This piece centres a small servo motor in a robot joint and carries its front bearing. Datum: mounting face on the shaft axis, forward positive, mm.

- Joint: bore 36 H7, entered to +5, sealed by an O-ring of 1.5 cord. Gear grease lies ahead.
- Flange: counterbore 36.2 from 0 to −1, bore 34 H6 from −1 to −7. It takes rearward thrust at −1. A 2 mm key pin points inward at 270°, at −2.8, down to radius 15.9.
- Bearing: 22 x 7, front face at −0.5. A flat magnet body must clamp its back face, drawn up by three M2 screws on radius 15 at 90, 210 and 330°, reaching to −3.8.
- Shaft: 6 mm, with a 12 x 2 lip seal from +1.3 to +3.3. A retaining ring sweeps 12.1 mm diameter up to +0.3.

Bearing load: 158 N radial, 60 N rearward. We need 15,000 a year.

Pilot, bearing seat, seal seat and spigot must share one axis, so they are turned in one chucking from 6061-T6 bar. Face, keyway and threads are milled.

The bearing seat is 6.8 mm deep for a 7 mm ring. The ring stands 0.2 mm proud, so the magnet body always clamps the ring and not the shield. An 18 mm room ahead of it clears the retaining ring and leaves a 2 mm shoulder for the outer ring.

The O-ring groove has a 33.8 mm root. In a 36 mm bore that leaves 1.1 mm for the 1.5 mm cord, a squeeze of 27%.

The spigot holds by a press fit, 34.05 mm in 34. Its first 2 mm are 33.98, so it slides in and finds the key before it grips. The 36 mm shoulder sinks into the counterbore, which lets the flange seat flat on the joint.

CAD program (CadQuery, mm):

```python
"""Front shield. Pilot, bearing seat and the spigot for the flange in one turned piece. Z = 0 lies on the mounting face."""

import math
import cadquery as cq

LEAD_IN = 0.3                                   # chamfer on bores, seats and spigots
SLIP = 0.02                                     # play of a spigot, taken off the shaft
M2 = 2
WIDTH = 40
HALF = WIDTH / 2
SHIELD_SEAT_D = 34
SINK = 1
KEY_ANGLE = 270
PILOT_D, PILOT_H, LIP_T = 36, 5, 0.4
GROOVE_D, GROOVE_W, GROOVE_EDGE = 33.8, 2, 0.2
RECESS_D, RECESS_DEPTH = 33, 1.5
BOSS_D, COLLAR_D, BOSS_STEP = 19, 8.6, 0.6
X_RECESS = PILOT_H - RECESS_DEPTH
SHAFT_HOLE_D = 6.3
SHIELD_PRESS_D, SHIELD_LEAD, SHIELD_TAPER = 34.05, 2, 0.5       # it slides in as far as the key before it grips
KEYWAY_W, KEYWAY_FROM, X_KEYWAY = 2.1, 14.9, -1.5
SEAL_D, SEAL_W, X_SEAL = 12, 2, 1.3
RING_ROOM_D, X_RING_ROOM = 18, 1
SHIELD_DRILL = 5.5
FRONT_BEARING_D = 22
FRONT_BEARING_W = 7
X_FRONT_BEARING = -7.5
BEARING_PROUD = 0.2                             # more than its width can fall short, so that the magnet body always clamps the outer ring
X_CLIP, X_SHIELD_BACK = X_FRONT_BEARING + FRONT_BEARING_W, X_FRONT_BEARING + BEARING_PROUD
BRAKE_BOLT_R = 15
BRAKE_SCREW_ANGLES = (90, 210, 330)


def polar(radius, angles):
    return [(radius * math.cos(math.radians(a)), radius * math.sin(math.radians(a))) for a in angles]


def half_section(points):
    """The outline that is revolved, through (diameter, z)."""
    return cq.Workplane("XZ").polyline([(d / 2, z) for d, z in points]).close()


def radial_slots(plane, start, end, angles, width):
    """Slots along a radius, by the centres of their round ends."""
    for angle in angles:
        plane = plane.pushPoints(polar((start + end) / 2, [angle])).slot2D(end - start + width, width, angle)
    return plane


SHIELD_OUTSIDE = [(SHIELD_SEAT_D - SLIP - 2 * LEAD_IN, X_SHIELD_BACK), (SHIELD_SEAT_D - SLIP, X_SHIELD_BACK + LEAD_IN), (SHIELD_SEAT_D - SLIP, X_SHIELD_BACK + SHIELD_LEAD),
                  (SHIELD_PRESS_D, X_SHIELD_BACK + SHIELD_LEAD + SHIELD_TAPER), (SHIELD_PRESS_D, -SINK), (PILOT_D, -SINK)]
SHIELD_GROOVE = [(PILOT_D, LIP_T - GROOVE_EDGE), (PILOT_D - 2 * GROOVE_EDGE, LIP_T), (GROOVE_D, LIP_T),
                 (GROOVE_D, LIP_T + GROOVE_W), (PILOT_D - 2 * GROOVE_EDGE, LIP_T + GROOVE_W), (PILOT_D, LIP_T + GROOVE_W + GROOVE_EDGE)]
SHIELD_PILOT = [*SHIELD_GROOVE, (PILOT_D, PILOT_H - LEAD_IN), (PILOT_D - 2 * LEAD_IN, PILOT_H)]
SHIELD_FACE = [(RECESS_D, PILOT_H), (RECESS_D - 2 * RECESS_DEPTH, X_RECESS), (BOSS_D, X_RECESS), (BOSS_D, X_RECESS + BOSS_STEP),
               (COLLAR_D, X_RECESS + BOSS_STEP), (COLLAR_D, X_RECESS + 2 * BOSS_STEP), (SHAFT_HOLE_D, X_RECESS + 2 * BOSS_STEP)]
SHIELD_INSIDE = [(FRONT_BEARING_D + 2 * LEAD_IN, X_SHIELD_BACK), (FRONT_BEARING_D, X_SHIELD_BACK + LEAD_IN), (FRONT_BEARING_D, X_CLIP), (RING_ROOM_D, X_CLIP),
                 (RING_ROOM_D, X_RING_ROOM), (SEAL_D + 2 * LEAD_IN, X_RING_ROOM), (SEAL_D, X_SEAL), (SEAL_D, X_SEAL + SEAL_W), (SHAFT_HOLE_D, X_SEAL + SEAL_W)]

back = cq.Workplane("XY", origin=(0, 0, X_SHIELD_BACK))
screw_holes = back.pushPoints(polar(BRAKE_BOLT_R, BRAKE_SCREW_ANGLES)).circle(M2 / 2).extrude(SHIELD_DRILL)
keyway = radial_slots(back, KEYWAY_FROM + KEYWAY_W / 2, HALF, [KEY_ANGLE], KEYWAY_W).extrude(X_KEYWAY - X_SHIELD_BACK)

shield = (
    half_section(SHIELD_OUTSIDE + SHIELD_PILOT + SHIELD_FACE + SHIELD_INSIDE[::-1])
    .revolve(360, (0, 0, 0), (0, 1, 0))
    .cut(screw_holes)
    .cut(keyway)
)

result = shield
```
